This wall closes the back of a welding positioner's head and holds both ends of its chain drive, 600 a year. From the spindle's axis, the wall's room in the housing runs from 68 mm on the near side, where a 12 mm cheek begins whose rear edge is flush with the wall's back, to 80 mm on the drive side, 78 mm up and 177 mm down; an 80 x 110 x 16 mm bearing with 0.9 kN from the work and 1.4 kN from the chain on it must float endwise at the axis, and a gear motor bolts to the front face with four M6 on a 75 mm circle, a 60 mm spigot 2.5 mm high and a 30 mm hollow shaft, 141 mm to the drive side and 26 mm up. The 62-link chain of 9.525 mm pitch pulls 1.1 kN and may wear by 2 %, its guard stands on two M5 posts behind the wall, one M5 screw of the housing's top cover enters the wall's top edge 74 mm to the drive side, and at 105° of tilt the wall must land on a fixed upright, 82 to 92 mm to the drive side, with an edge 88 mm below the axis.

Bearing and gear motor share one 20 mm plate of S235, so no weld lies between the two shafts. The outline is laser-cut.

The bearing's bore is 110 mm and has no shoulder: the 16 mm ring can float, and the bore is cut in line with the front seat after welding.

An ear reaches out to the gear motor. Wear of 2 % lengthens the chain by 62 x 9.525 x 0.02 = 11.8 mm. Its runs lean 18° to the line between the shafts, so this asks 11.8 / (2 x cos 18°) = 6.2 mm more between them, or 6.3 mm along level slots, and the four bolt holes are slots with 8 mm of travel, 1 inward and 7 outward. A recess 60.2 mm wide and 3 mm deep guides the spigot along them, and a 40 mm slot clears the hollow shaft. These are milled while the plate is still loose.

The ear's edge runs from 78 mm round the spindle to 52 mm round the drive, and closes the guard's open side, but for the last 10 mm on the near side, which the cheek's rear edge covers. Below it a step reaches 92 mm out and lands on the upright's full thickness.

The model, in CadQuery:

```python
"""Rear wall. Its ear carries the reducer, in slots that take up the chain."""

from math import asin, atan2, cos, degrees, radians, sin
import cadquery as cq

PIVOT_Z = 220
SPINDLE_Z = 327
UPRIGHT_T, UPRIGHT_Y = 10, 82
EYE_R = 19
HEAD_Y = 80
HEAD_BOTTOM = 150
HEAD_TOP = 405
WALL_T = 20
CHEEK_T = 12
COVER_GRID = (128, 148)
COVER_M = 5
BEARING_OD = 110
CENTRES = 143.2
REDUCER_PCD = 75
REDUCER_M = 6
REDUCER_RECESS = (60.2, 3)
DRIVE_HOLE = 40
TAKE_UP = 8
SLACKEN = 1
GUARD_R = 78
GUARD_END_R = 52
GUARD_POSTS, GUARD_M = [(90, -24), (90, 24)], 5
CLEAR = {3: 3.4, 4: 4.5, 5: 5.5, 6: 6.6, 10: 11}
PITCH = {3: 0.5, 4: 0.7, 5: 0.8, 6: 1, 8: 1.25, 10: 1.5}
TAP_DEPTH, DRILL_DEPTH = 12, 15  # blind M5 holes in the housing


def polar(radius, angle):
    return cq.Vector(radius * cos(radians(angle)), radius * sin(radians(angle)))


HEAD_H = HEAD_TOP - HEAD_BOTTOM
INNER_Y = HEAD_Y - CHEEK_T
RISE = SPINDLE_Z - PIVOT_Z
ABOVE = HEAD_TOP - SPINDLE_Z
DRIVE_ANGLE = degrees(asin((GUARD_R - GUARD_END_R) / CENTRES))  # the guard's top lies level
DRIVE_AT = polar(CENTRES, DRIVE_ANGLE)
EAR_AT = DRIVE_AT + cq.Vector(TAKE_UP / 2 - SLACKEN, 0)  # the middle of the slots
GUARD_ANGLE = degrees(atan2(EAR_AT.y, EAR_AT.x))


def turned(*profile):
    return cq.Workplane("XZ").polyline(profile).close().revolve(360, (0, 0, 0), (0, 1, 0))


def tapped(m, depth=TAP_DEPTH, drilled=DRILL_DEPTH):
    """The room of a blind tapped hole, down from z = 0."""
    core = (m - PITCH[m]) / 2
    return turned((0, 0), (m / 2, 0), (m / 2, -depth), (core, -depth), (core, -drilled), (0, -drilled - 0.6 * core))


# The ear follows the guard's outline: level on top, tangent to both arcs below
lower = 2 * GUARD_ANGLE - 90
ear_end = EAR_AT + polar(GUARD_END_R, lower)
ear_root = polar(GUARD_R, lower)
ear = (
    cq.Workplane("XY")
    .moveTo(0, GUARD_R)
    .lineTo(EAR_AT.x, EAR_AT.y + GUARD_END_R)
    .threePointArc((EAR_AT.x + GUARD_END_R, EAR_AT.y), (ear_end.x, ear_end.y))
    .lineTo(ear_root.x, ear_root.y)
    .lineTo(0, 0)
    .close()
    .extrude(WALL_T)
)

head = (
    cq.Workplane("XY", origin=(-INNER_Y, ABOVE - HEAD_H, 0))
    .rect(INNER_Y + HEAD_Y, HEAD_H, centered=False)
    .extrude(WALL_T)
)

# this step lands on the fixed upright and ends the tilt
step = (
    cq.Workplane("XY", origin=(0, EYE_R - RISE, 0))
    .rect(UPRIGHT_Y + UPRIGHT_T, RISE, centered=False)
    .extrude(WALL_T)
)

bearing = cq.Workplane("XY").circle(BEARING_OD / 2).extrude(WALL_T)

# The reducer's slots and recess
at_ear = cq.Workplane("XY", origin=(EAR_AT.x, EAR_AT.y, 0))
drive_slot = at_ear.slot2D(TAKE_UP + DRIVE_HOLE, DRIVE_HOLE).extrude(WALL_T)
screw_slots = (
    at_ear.polarArray(REDUCER_PCD / 2, 45, 360, 4, rotate=False)
    .slot2D(TAKE_UP + CLEAR[REDUCER_M], CLEAR[REDUCER_M])
    .extrude(WALL_T)
)
recess = (
    at_ear.workplane(offset=WALL_T)
    .slot2D(TAKE_UP + REDUCER_RECESS[0], REDUCER_RECESS[0])
    .extrude(-REDUCER_RECESS[1])
)

wall = head.union(ear).union(step).cut(bearing).cut(drive_slot).cut(screw_slots).cut(recess)

post_hole = tapped(GUARD_M).rotate((0, 0, 0), (1, 0, 0), 180)
for x, y in GUARD_POSTS:
    wall = wall.cut(post_hole.translate((x, y, 0)).rotate((0, 0, 0), (0, 0, 1), GUARD_ANGLE))

cover_hole = tapped(COVER_M).rotate((0, 0, 0), (1, 0, 0), -90)
wall = wall.cut(cover_hole.translate((COVER_GRID[1] / 2, ABOVE, WALL_T / 2)))

result = wall
```
